- Holds a rover's sliding drill mast, and the motor that drives it, on top of a post.
- Datum: centre of the post's top face, x forward, y left, z up.
- Post: 22.2 mm across, with M4 threads at x = ±5.5.
- Mast: slides vertically on a rack whose tooth tips lie at x = 24, y = 2. Two plastic guides hold it, 16 mm high, starting at z = −25 and z = 52. They reach from x = 16 to 30.5 and have a flat side at y = 13, with M3 threads at x = 19.7, 4 and 12 mm above each guide's lower end.
- Motor: output at x = 16, z = 20, pointing to −y; pilot 9.9 mm; M3 threads 9 mm behind the output, 9 mm above and below it.
- Load: 130 N up or down along the drill, at x = 49.
- Room: an electronics box behind x = −34.
- Dust. 3 a year.

Guides and motor must stay in line, or the pinion binds on the rack. I mill the bracket from one block of 7075-T6, so that one flat wall carries both. A folded angle would put its bend's scatter between post and mast.

The wall is 4 mm thick, from y = 13 to 17. The guides screw to its inner face and the motor to its outer one, with the output through a 10 mm hole. A column 93 mm high, from z = −25 to 68, backs both guides over their full height. It starts at x = 14, 2 mm behind the guides.

A 4 mm shelf sits on the post under two countersunk M4 screws. The push bends the wall with 130 × 49 = 6,400 N mm; at 38 mm high that is 6,400 / (4 × 38² / 6) = 7 MPa. The shelf is weaker: if it took the moment alone, the 21 mm left beside a countersink would see 6,400 / (21 × 4² / 6) = 114 MPa, which 7075-T6 bears easily. The inner corners between column and upright have 7 mm radii, which suit an ordinary end mill.

The model, in FreeCAD:

```python
"""Drill bracket. An angle whose upright runs on as a column for the rack's two guides; drawn from the top of the post."""

import math
import FreeCAD as App
import Part
from FreeCAD import Vector

CLEAR = {1.6: 1.8, 2: 2.2, 2.5: 2.9, 3: 3.4, 4: 4.5, 5: 5.5, 6: 6.6}
SUNK_HEAD = 2.24  # ISO 10642: head diameter over thread diameter
BOX_Z = 420
DRILL_X = 333
POST_X = 284
POST_H = 112
POST_SCREW = 5.5
SHELF_Z, SHELF_BACK, SHELF_W, SHELF_T, UPRIGHT_H, UPRIGHT_Y = BOX_Z + POST_H, 260, 34, 4, 38, 13
TUBE_D = 34.925
RACK_H = 7.938
RACK_GROOVE = 2.5
RACK_GROOVE_AT = 4
RIM_FLAT = 0.4
RACK_BACK = TUBE_D / 2 - RIM_FLAT
RACK_TIP_X = DRILL_X - RACK_BACK - RACK_H
MAST_TEETH = 18
MAST_PINION_Z = 552
MAST_PINION_X = RACK_TIP_X + 1 - MAST_TEETH / 2
MAST_MOTOR_SCREWS = [(-9, -9), (-9, 9)]
GUIDE_L = 16
GUIDE_Z = 507
GUIDE_TOP = 600
COLUMN_BACK = 298
SHELF_FRONT = 306
GUIDE_ZS, GUIDE_SCREWS = (GUIDE_Z, GUIDE_TOP - GUIDE_L), [(303.7, z) for z in (4, 12)]


def polar(r, degrees):
    return r * math.cos(math.radians(degrees)), r * math.sin(math.radians(degrees))


def ring_of(r, count, first=0):
    return [polar(r, first + 360 * k / count) for k in range(count)]


def block(xs, ys, zs):
    return Part.makeBox(xs[1] - xs[0], ys[1] - ys[0], zs[1] - zs[0], Vector(xs[0], ys[0], zs[0]))


def holes(spots, d, depth, normal):
    """Cylinders that go down from the spots, against the normal of their face."""
    return [Part.makeCylinder(d / 2, depth, spot, -normal) for spot in spots]


def funnel(spots, d, mouth, normal):
    return [Part.makeCone(mouth / 2, d / 2, (mouth - d) / 2, spot, -normal) for spot in spots]


def sunk(spots, d, depth, normal):
    return holes(spots, CLEAR[d], depth, normal) + funnel(spots, CLEAR[d], SUNK_HEAD * d, normal)


LIP_X = (RACK_TIP_X + RACK_GROOVE_AT + 0.05, RACK_TIP_X + RACK_GROOVE_AT + RACK_GROOVE - 0.05)
BRACKET_R = 7


def bracket_side(y):
    """From the top of the post."""
    back, column, front, low, high = SHELF_BACK - POST_X, COLUMN_BACK - POST_X, LIP_X[1] - POST_X, GUIDE_Z - SHELF_Z, GUIDE_TOP - SHELF_Z
    r = BRACKET_R
    bend = r - r * math.sqrt(0.5)  # from a corner's sides to the middle of its arc
    lower = Part.Arc(Vector(column - r, y, 0), Vector(column - bend, y, -bend), Vector(column, y, -r))
    upper = Part.Arc(Vector(column, y, UPRIGHT_H + r), Vector(column - bend, y, UPRIGHT_H + bend), Vector(column - r, y, UPRIGHT_H))
    lip = Part.makePolygon([
        Vector(column, y, -r),
        Vector(column, y, low),
        Vector(front, y, low),
        Vector(front, y, high),
        Vector(column, y, high),
        Vector(column, y, UPRIGHT_H + r),
    ])
    rear = Part.makePolygon([
        Vector(column - r, y, UPRIGHT_H),
        Vector(back, y, UPRIGHT_H),
        Vector(back, y, 0),
        Vector(column - r, y, 0),
    ])
    return Part.Face(Part.Wire([lower.toShape()] + lip.Edges + [upper.toShape()] + rear.Edges))


wall = SHELF_W / 2 - UPRIGHT_Y
upright = bracket_side(SHELF_W / 2).extrude(Vector(0, -wall, 0))
shelf = block((SHELF_BACK - POST_X, SHELF_FRONT - POST_X), (-SHELF_W / 2, UPRIGHT_Y), (0, SHELF_T))
bracket = upright.fuse(shelf).removeSplitter()

pinion = Vector(MAST_PINION_X - POST_X, UPRIGHT_Y, MAST_PINION_Z - SHELF_Z)
motor_screws = [pinion + Vector(x, 0, z) for x, z in MAST_MOTOR_SCREWS]
guide_screws = [Vector(x - POST_X, SHELF_W / 2, at + z - SHELF_Z) for at in GUIDE_ZS for x, z in GUIDE_SCREWS]
post_screws = [Vector(x, y, SHELF_T) for x, y in ring_of(POST_SCREW, 2)]

tools = holes([pinion], 10, wall, Vector(0, -1, 0))
tools += holes(motor_screws, CLEAR[3], wall, Vector(0, -1, 0))
tools += sunk(guide_screws, 3, wall, Vector(0, 1, 0))
tools += sunk(post_screws, 4, SHELF_T, Vector(0, 0, 1))
for tool in tools:
    bracket = bracket.cut(tool)

result = bracket.removeSplitter()
Part.show(result)
```
